- Holds a robot's loose leads along the side of its controller.
- Datum: the controller's lower edge, on the side wall; heights count upwards.
- Wall: an upright groove, 4.1 mm round, centred 2.2 mm deep behind a 3 mm slot and flattened at 3 mm depth, open at the bottom and closed at 10 mm height.
- Leads run level along the wall. The fullest clip takes nine of 1.1 mm and two of 1.4 mm diameter.
- It is shut by a loose system strip, 15 mm long, with a 4.1 to 4.2 mm rib that enters 2.9 mm deep.
- Pupils lay the leads in from outside, with plugs already fitted.
- Loads: a tug on a lead, a few newtons.
- Indoors; 40,000 a year.

Leads with plugs on cannot be threaded, so the clip is a fork that opens outwards. It is a 15 mm cube with a level channel 9 mm high between two 3 mm cheeks, and a 2.6 mm back. The strip slides down through notches in the cheeks' front ends and closes the channel. About 9 x 9.5 mm stays free, against some 12 mm² of wire, so the leads lie loose and can be sorted.

The rib on the back is the point to watch. The wall's groove ends at 10 mm, while the clip is 15 mm high. The rib is therefore 7.5 mm long and set 1.5 mm below the clip's middle, so it occupies 2.25 to 9.75 mm and the clip sits level with the controller's lower edge.

Injection moulded ABS is stiff enough for the cheeks. The core forms the fork, and two slides form notches and rib. Grooves in both ends hold a 15 mm strip across the two cheeks; a single stud at mid-height finds only the open channel. They serve a clip without leads, away from the wall: a block there covers the channel's end, and since the grooves lie 6.5 mm from the clip's back, a 15 mm block centred on one would reach 1 mm into the wall.

The model, in CadQuery:

```python
"""Cable clip. A fork with notched cheeks; a strip in the front notches shuts it.

The origin is the middle of its back, 7.5 above the controller's lower edge; y points up, z away from the wall."""

import math
import cadquery as cq

GRID = 15
HALF = 7.5
LONG = 30
EDGE = 0.2  # broken edges
DRAFT = 1
GROOVE_D, GROOVE_AT, GROOVE_SLOT = 4.1, 2.2, 3  # round undercut, its centre under the face, its mouth
ROUND, FLAT = 4.5, 3  # a groove is cut off at this depth: a full one ends before it, at 4.25; one for thin pieces is flattened
STUD_D, STUD_NECK, STUD_H = GROOVE_D + 0.08, 2.8, 2.9  # friction fit
STUD_ROOT = 0.3
CLIP_BACK, CLIP_CHEEK, CLIP_RIB_AT = 2.6, 3, -1.5
BOTH = (-1, 1)


def groove(length, depth=FLAT):
    """The room of a groove along y, under the face z = 0."""
    mouth = (
        cq.Workplane("XZ")
        .center(0, -GROOVE_AT / 2)
        .rect(GROOVE_SLOT, GROOVE_AT)
        .extrude(length / 2, both=True)
    )
    return (
        cq.Workplane("XZ")
        .center(0, -GROOVE_AT)
        .circle(GROOVE_D / 2)
        .extrude(length / 2, both=True)
        .union(mouth)
        .intersect(cq.Workplane("XY").box(GRID, length, 2 * depth))
    )


def rib(length):
    """A rib along y on the face z = 0, which slides into a groove."""
    neck = (
        cq.Workplane("XZ")
        .center(0, GROOVE_AT / 2 - STUD_ROOT)
        .rect(STUD_NECK, GROOVE_AT)
        .extrude(length / 2, both=True)
    )
    return (
        cq.Workplane("XZ")
        .center(0, GROOVE_AT)
        .circle(STUD_D / 2)
        .extrude(length / 2, both=True)
        .union(neck)
        .intersect(cq.Workplane("XY").box(GRID, length, 2 * STUD_H))
    )


clip = (
    cq.Workplane("XY")
    .box(GRID, GRID, GRID, centered=(True, True, False))
    .edges()
    .chamfer(EDGE)
)

mouth_y = HALF - CLIP_CHEEK
floor_y = mouth_y - (GRID - CLIP_BACK) * math.tan(math.radians(DRAFT))
clip = clip.cut(
    cq.Workplane("YZ")
    .polyline([(-mouth_y, GRID), (-floor_y, CLIP_BACK), (floor_y, CLIP_BACK), (mouth_y, GRID)])
    .close()
    .extrude(LONG / 2, both=True)
)

for s in BOTH:
    clip = clip.cut(
        groove(GRID, ROUND)
        .rotate((0, 0, 0), (0, 1, 0), 90 * s)
        .translate((s * HALF, 0, HALF - 1))
    )
clip = clip.cut(groove(GRID).translate((0, 0, GRID)))
clip = clip.union(
    rib(HALF).rotate((0, 0, 0), (0, 1, 0), 180).translate((0, CLIP_RIB_AT, 0))
)

result = clip
```
